This pin couples a valve's slider to its air piston and lets go when a hand lever lifts it 2.8 mm. All heights are from the piston rod's axis. The rod's top is flat at 2.3 mm, with a slot 3 mm long in the direction of travel, 3.5 mm across, and a 0.3 mm chamfer. The rod pushes with up to 195 N either way. The pin must not rest on it.

In the slider, a 5 mm bore runs from 2.8 to 11 mm, then 4.8 mm up to a shoulder at 16.7 mm, then a 3.1 mm hole to the top. A spring, 4.6 mm outside and 3.4 mm inside, bears on that shoulder and should be 10.4 mm long when locked. The lever's 1.5 mm pivot is then at 19.9 mm, in a fork 3.3 mm wide that is closed 2.8 mm above it. The assembly runs greased at 80 °C; 1,000 a year.

The pin is a stepped shaft: a nose for the rod, a plunger for the bore and a stem for the lever. I turn it from 420, drill the eye while it is soft, then harden it and grind nose and plunger.

The nose is 2.97 mm across, 0.03 mm under the slot, so there is hardly any lost motion. It ends 0.2 mm above the axis, which puts 2.1 mm of it in the rod. Lifted 2.8 mm, it clears the flat by 0.7 mm. Below the slot's chamfer, the 195 N act about 1.4 mm from the shoulder: 195 × 1.4 / 2.57 mm³ = 106 MPa in bending, easy for this steel.

The plunger, 4.97 x 3.8 mm, starts 0.2 mm above the rod, so the pin hangs on its lever. Its top is the spring's seat at 6.3 mm. The stem is 2.95 mm and passes through the spring. The eye is 1.6 mm, so the lever turns freely on its pivot.

CAD program (OpenSCAD, mm):

```openscad
// Locking pin.

$fn = 96;

edge = 0.3;  // edge break
rod_flats = 4.6;
plunger_size = 5;
stem_size = 3;
stem_play = 0.05;
nose_l = 2.3;
plunger_l = 3.8;
pin_play = 0.03;
pin_gap = 0.2;  // over the rod: the pin hangs on its lever, so its spring holds the lever shut and puts no side load on the rod
eye_d = 1.6;    // hole for the lever's pivot
eye_top = 1.7;  // the stem's end above the eye's centre
pivot_z = 19.9;
pin_z = rod_flats / 2 + pin_gap;

// (radius, z) from the nose to the eye; z = 0 is the shoulder over the rod.
module pin_outline() {
    nose_r = (stem_size - pin_play) / 2;
    r = (plunger_size - pin_play) / 2;
    stem_r = (stem_size - stem_play) / 2;
    top = pivot_z + eye_top - pin_z;

    polygon([
        [0, -nose_l],
        [nose_r - edge, -nose_l],
        [nose_r, edge - nose_l],
        [nose_r, 0],
        [r, 0],
        [r, plunger_l - edge],
        [r - edge, plunger_l],
        [stem_r, plunger_l],
        [stem_r, top - edge],
        [stem_r - edge, top],
        [0, top]
    ]);
}

module pin() {
    difference() {
        rotate_extrude() pin_outline();
        translate([0, 0, pivot_z - pin_z])
            rotate([90, 0, 0])
                cylinder(d = eye_d, h = stem_size, center = true);
    }
}

pin();
```
